On a robot's mast sits a plastic box that needs a plate on its front and another on its back. The front plate carries the machine's name, and the rear one closes an access opening.

1. The front face is 96 mm wide and the rear face 88 mm. Both are 116 mm high, and the plate's centre lies 66 mm above their lower edge.
2. Each face has four pilot holes for 2.9 mm tapping screws, at ±32 mm across and ±39 mm up from the plate's centre.
3. The rear opening is 52 × 68 mm, with the same centre. The plate must keep splashes off it and come away with a hex key.
4. Rain, sun and drift of watery disinfectant, with up to 0.5% hypochlorite, 3% peroxide or 0.2% peracetic acid, and no solvents.
5. Two per machine, 40 a year, white in front and black behind.

Both faces share one screw pattern, so one shape serves for both jobs, cut from white or black sheet. A blank plate would leave the machine without its name, so the front one carries it in black outdoor vinyl letters that take up no more than 56 mm of its width, to clear the screw heads. They are stuck on before the plate is fitted, as soon as the sheet's protective film is off, so that the face needs no cleaning first. The rear one stays plain.

Acrylic stands up to sun and to these watery disinfectants, needs no paint and comes off the laser with a clean edge. Alcohol would craze it, first at the cut edges and the screws, so the plates mustn't be wiped with it. At 3 mm it stays flat between the screws. The plate measures 76 × 90 mm. That fits within the narrower rear face and overlaps the opening by 12 mm at the sides and 11 mm above and below, which sheds splashes without a gasket, though it isn't watertight.

The holes are 3.4 mm, so the screws don't wedge in a brittle sheet, and they keep 4.3 mm of material to the nearest edge. Corners have a 4 mm radius.

The model, in CadQuery:

```python
"""Mast label."""

import cadquery as cq

SIDES = (1, -1)
CLEAR = {3: 3.4, 4: 4.5, 5: 5.5, 6: 6.6, 8: 9, 10: 11}
LABEL = 3
MAST_LABEL = (76, 90)
MAST_LABEL_SCREWS = [(x * 32, z * 39) for x in SIDES for z in SIDES]

# The front plate's name, in black vinyl letters at most 56 wide, isn't drawn
result = (
    cq.Workplane("XY")
    .rect(*MAST_LABEL)
    .extrude(LABEL)
    .edges("|Z")
    .fillet(4)
    .faces(">Z")
    .workplane(origin=(0, 0, LABEL))
    .pushPoints(MAST_LABEL_SCREWS)
    .hole(CLEAR[3])
)
```
